- Where a wheel's drive shaft leaves a greenhouse robot's body, this part gives the shaft's rubber boot something to be clamped on. Four per robot, 48 a year.
- Datum: outer face of the side plate, outward positive, on the shaft's axis.
- Side plate: 12 mm thick, with a plain 42 mm hole. A gear motor lies flat on its inner face, at −12, so nothing may stand out there. The motor's top edge is 17 mm above the shaft's axis, so it leaves the top 4 mm of the hole uncovered.
- Boot: cuff of 50 mm bore, 10 mm long, under an 8 mm band clamp.
- Shaft: a joint fork of 32 mm diameter turns inside from +3 outward, and must not touch.
- Load: only the boot's pull as the wheel moves.
- Mud, water and fertiliser outside.

This is a ring with two outside diameters, so it is turned from 6061-T6 bar, which needs no coating against the damp.

The spigot is 41.8 mm in the 42 mm hole. That 0.2 mm of play takes retaining compound, which holds the collar and seals it at once; the boot's pull is too small to call for screws. The spigot is 11 mm long. One of 12 mm ends flush under the gear motor only if the plate is a full 12 mm. Rolled plate can be some tenths thinner, and then such a spigot stands out and holds the motor off its face. In a full plate the shorter one ends 1 mm inside, and a bead of sealant on its end closes the gap to the motor. At the very top the motor reaches only as high as the bore, 17 mm, so the bead has nothing to press on there. Once the motor is screwed on, and before the plate goes on the robot, a second bead must be drawn along the motor's top edge and over the spigot's end, so that no water gets in.

Outside the plate the collar steps up to 50 mm over 10 mm, the cuff's full length. The step is 4.1 mm high and rests on the plate, which sets the depth while the compound cures.

The bore is 34 mm and leaves 1 mm all round the fork. The spigot's wall is then 3.9 mm. A 1 mm chamfer on the outer edge lets the cuff slide on, and 0.5 mm on the spigot guides it into the hole.

CAD program (FreeCAD, mm):

```python
"""Boot collar. It is turned about z, which points outward and counts from the robot's middle: the side plate's outer face, the brief's datum, is at z = 227 (SIDE_OUT)."""

import FreeCAD as App
import Part
from FreeCAD import Vector

LEAD = 0.5  # lead-in chamfer of bores and spigots
TUB_W = 430
SIDE_T = 12
SIDE_IN = TUB_W / 2
SIDE_OUT = SIDE_IN + SIDE_T
BOOT_SEAT, BOOT_CUFF = 50, 10
COLLAR_D, COLLAR_BORE, COLLAR_PLAY = 42, 34, 0.2
COLLAR_SHORT = 1  # the spigot ends this far inside the plate's inner face, so that it clears the gear motor in a thin plate too


def half_section(*corners):
    """The (radius, height) section of a turned piece; a corner's third number is its chamfer."""
    points = []
    for before, corner, after in zip(corners[-1:] + corners[:-1], corners, corners[1:] + corners[:1]):
        at = Vector(corner[0], 0, corner[1])
        if len(corner) > 2:
            for to in (before, after):
                points.append(at + (Vector(to[0], 0, to[1]) - at).normalize() * corner[2])
        else:
            points.append(at)
    return Part.Face(Part.makePolygon(points + points[:1]))


spigot, seat, bore = (COLLAR_D - COLLAR_PLAY) / 2, BOOT_SEAT / 2, COLLAR_BORE / 2
start, end = SIDE_IN + COLLAR_SHORT, SIDE_OUT + BOOT_CUFF
section = half_section((bore, start), (spigot, start, LEAD), (spigot, SIDE_OUT), (seat, SIDE_OUT), (seat, end, 1), (bore, end, LEAD))
collar = section.revolve(Vector(0, 0, 0), Vector(0, 0, 1), 360)

result = collar
Part.show(result)
```
